This plate carries a wheelchair's hand-set parking brake. Datum is the lever's pivot; sizes are rearward, then up, in mm.

- The lever turns at (0, 0) and the shoe's arm at (63, −7), each on an M5 shoulder screw.
- Two rail clamps lie flat against the inboard face. Their M5 screws come through at (20, −23), (20, −53), (56, −23) and (56, −53) and reach 7 mm past the clamps.
- The lever is 16 mm wide and 6 mm thick. It swings from upright to 50 degrees forward and needs a firm stop at each end. The rider pulls with 150 N, 140 mm up.
- Lever and arm run 0.5 mm off the outboard face. Each holds an M5 pivot whose tip is flush with its inner face. One starts at (0, −22) and turns with the lever; the other starts at (27.7, −25.9) and turns 18 degrees down and rearward about the arm's pivot.

We build 20 a year, for use in damp air.

The clamp screws reach 7 mm in, and nothing may stand proud where the lever passes. An 8 mm plate hides their tips and gives M5 threads 7 mm of hold in aluminium. It is 6061, cut by laser, then tapped and reamed in a jig and anodised.

The stops are 6 mm pins pressed into holes reamed to 5.97 mm. They meet the lever's edges 27 mm from its pivot, so the rider's pull puts 150 × 140 / 27 = 778 N on a pin. Closer pins would raise that.

Two curved slots, 6 mm wide, follow the moving pivots. If a screw's tip stands out by more than the 0.5 mm gap, it runs in the slot and does not scrape the plate.

The outline is a band drawn round all the holes, with 11 mm radius at the two pivots and 7.5 mm at screws and stops. The flat plate can be turned over for the other side.

The model, in CadQuery:

```python
"""Lock plate."""

import math
import cadquery as cq


def sin(a):
    return math.sin(math.radians(a))


def cos(a):
    return math.cos(math.radians(a))


def polar(r, a, about=(0, 0)):
    return about[0] + r * cos(a), about[1] + r * sin(a)


def corner(a, b, opposite):
    """The angle between sides a and b of a triangle."""
    return math.degrees(math.acos((a * a + b * b - opposite * opposite) / (2 * a * b)))


def bearing_to(a, b):
    return math.degrees(math.atan2(b[1] - a[1], b[0] - a[0]))


SIDES = (1, -1)  # clamp screws above and below the rail
PIN_FIT = 0.03  # holes for pressed pins are reamed so much under size
LOCK_RAIL_Z = 365
LOCK_AT = (-394, 403)
LOCK_PLATE_T = 8
LOCK_CLAMP_YS = (-374, -338)
LOCK_CLAMP_SCREW = 15
LOCK_CRANK, LOCK_LINK, LOCK_W, LOCK_SWING, LOCK_ARM_SWING = 22, 28, 16, 50, 18
LOCK_ARM_PIVOT = (63, -7)
LOCK_ARM = 40
LOCK_B = (0, -LOCK_CRANK)
LOCK_C = polar(LOCK_LINK, bearing_to(LOCK_B, LOCK_ARM_PIVOT) - corner(LOCK_LINK, math.dist(LOCK_B, LOCK_ARM_PIVOT), LOCK_ARM), LOCK_B)
LOCK_STOP_D, LOCK_STOP_ARM = 6, 27
LOCK_STOPS = [((LOCK_W + LOCK_STOP_D) / 2, LOCK_STOP_ARM), polar(-(LOCK_W + LOCK_STOP_D) / 2, LOCK_SWING, polar(LOCK_STOP_ARM, LOCK_SWING + 90))]
LOCK_BOLTS = [(y - LOCK_AT[0], LOCK_RAIL_Z - LOCK_AT[1] + s * LOCK_CLAMP_SCREW) for y in LOCK_CLAMP_YS for s in SIDES]
PIVOT_TIP_ROOM = 6


def hull(circles):
    """The outline that a band takes round circles, each (centre, radius)."""
    spots = []
    for a, ra in circles:
        for b, rb in circles:
            if math.dist(a, b) > abs(ra - rb):
                out = bearing_to(a, b) - math.degrees(math.acos((ra - rb) / math.dist(a, b)))
                if all((c[0] - a[0]) * cos(out) + (c[1] - a[1]) * sin(out) + rc <= ra + 1e-6 for c, rc in circles):
                    spots.append((out % 360, polar(ra, out, a), polar(rb, out, b), b, rb))
    spots.sort()
    outline = cq.Workplane("XY").moveTo(*spots[0][1])
    for (out, start, end, centre, r), (after, following, *_) in zip(spots, spots[1:] + spots[:1]):
        outline = outline.lineTo(*end).threePointArc(polar(r, out + (after - out) % 360 / 2, centre), following)
    return outline.close()


def slot_arc(centre, tip, swing, width):
    """A curved slot round centre, from tip through the angle swing."""
    r, start = math.dist(centre, tip), bearing_to(centre, tip)
    middle, end = start + swing / 2, start + swing
    inner, outer = r - width / 2, r + width / 2
    return (
        cq.Workplane("XY")
        .moveTo(*polar(outer, start, centre))
        .threePointArc(polar(outer, middle, centre), polar(outer, end, centre))
        .threePointArc(polar(width / 2, end + 90, polar(r, end, centre)), polar(inner, end, centre))
        .threePointArc(polar(inner, middle, centre), polar(inner, start, centre))
        .threePointArc(polar(width / 2, start - 90, tip), polar(outer, start, centre))
        .close()
    )


piece = hull([((0, 0), 11), (LOCK_ARM_PIVOT, 11), *[(p, 7.5) for p in LOCK_BOLTS + LOCK_STOPS], (LOCK_B, LOCK_W / 2)]).extrude(LOCK_PLATE_T)

# The curved slots let the tips of the link's two pivots pass.
for centre, tip, swing in (((0, 0), LOCK_B, LOCK_SWING), (LOCK_ARM_PIVOT, LOCK_C, LOCK_ARM_SWING)):
    piece = piece.cut(slot_arc(centre, tip, swing, PIVOT_TIP_ROOM).extrude(LOCK_PLATE_T))

result = (
    piece
    .faces(">Z").workplane(origin=(0, 0, LOCK_PLATE_T))
    .pushPoints([(0, 0), LOCK_ARM_PIVOT, *LOCK_BOLTS])
    .hole(5)
    .faces(">Z").workplane(origin=(0, 0, LOCK_PLATE_T))
    .pushPoints(LOCK_STOPS)
    .hole(LOCK_STOP_D - PIN_FIT)
)
```
